The slide switch of a 3 V toy needs a moving bridge between its two poles, for 0.6 A running and 1.5 A with the motor stalled. It hangs under a plastic slide on two pegs, 1.4 mm across and 3.2 mm to either side of the middle, which can be melted over. An insulating board lies 2.8 mm below the slide. On it are two brass rivet heads, 5 mm across, 0.4 mm high and 17 mm apart along the travel; at ON they lie evenly about the middle, and at OFF the slide has moved 8 mm away. Four skids of the slide take up the space from 2.6 to 6.6 mm along the travel and beyond 3.9 mm across it. The bridge must also hold the slide where it is left. 50,000 a year, for dry rooms.

One springy piece can conduct, press on both poles and hold the slide by friction. It is blanked from 0.2 mm spring steel and nickel-plated for a clean contact.

Two arms 3 mm wide slope down from the middle to rounded feet 17 mm apart, the pitch of the rivets. Their tips turn up again, so that the foot that goes tip first can climb its rivet head. The arms are formed with 1.5° of preload, which the program leaves out: they are bent so much steeper than drawn, and the free feet then reach 0.15 + 0.18 = 0.33 mm below the board's face. By estimate each foot bears with 1 N on the board and 2.2 N on a rivet, which is to be tested. At 2.2 N the root carries 2.2 × 6.7 mm = 15 N mm; on a section of 3 × 0.2 mm that is about 740 MPa, which calls for spring steel rather than plain strip.

A cross-piece 2.8 mm wide and 9.2 mm long has two holes of 1.5 mm for the pegs. It passes between the skids with 1.2 mm to spare at each side.

CAD program (build123d, mm):

```python
"""Switch wiper. Its feet press on the board, and at ON they bridge the two rivets."""

import math
from build123d import *

T = 0.3
LEAF = 0.2  # spring strip
FIBRE = 1.0  # vulcanised fibre
SWITCH_OUT = 5.3
SLIDE_T = 1.2
POLE_PITCH = 17
PEG_Y = 3.2
WIPER_PRESS = 0.15


def bent(points, radius, t=T):
    """Section of a strip whose middle line runs through points; radius is inside each bend."""
    points = [Vector(*p) for p in points]
    ways = [(b - a).normalized() for a, b in zip(points, points[1:])]
    left = [Vector(-w.Y, w.X) for w in ways]
    radii = radius if isinstance(radius, list) else [radius] * len(points)
    edges = [Edge.make_line(p + n * t / 2, p - n * t / 2) for p, n in ((points[0], left[0]), (points[-1], left[-1]))]
    for side in (t / 2, -t / 2):
        last = points[0] + left[0] * side
        for k in range(1, len(points) - 1):
            back = (radii[k - 1] + t / 2) * math.tan(math.radians(ways[k - 1].get_angle(ways[k])) / 2)
            start, end = points[k] - ways[k - 1] * back + left[k - 1] * side, points[k] + ways[k] * back + left[k] * side
            if (start - last).length > 1e-6:
                edges.append(Edge.make_line(last, start))
            edges.append(Edge.make_tangent_arc(start, ways[k - 1], end))
            last = end
        edges.append(Edge.make_line(last, points[-1] + left[-1] * side))
    return Face(Wire(edges))


low = -(SWITCH_OUT - T - SLIDE_T - FIBRE + WIPER_PRESS) + LEAF / 2 - 0.09
half = [(1.8, -LEAF / 2), (POLE_PITCH / 2, low), (POLE_PITCH / 2 + 1.8, low + 0.9)]
with BuildPart() as wiper:
    with BuildSketch(Plane.XZ):
        add(bent([(-x, z) for x, z in reversed(half)] + half, 4 * LEAF, LEAF))
    extrude(amount=1.5, both=True)
    with BuildSketch():
        RectangleRounded(2.8, 2 * PEG_Y + 2.8, 0.8)
        with GridLocations(0, 2 * PEG_Y, 1, 2):
            Circle(0.75, mode=Mode.SUBTRACT)
    extrude(amount=-LEAF)

result = wiper.part
```
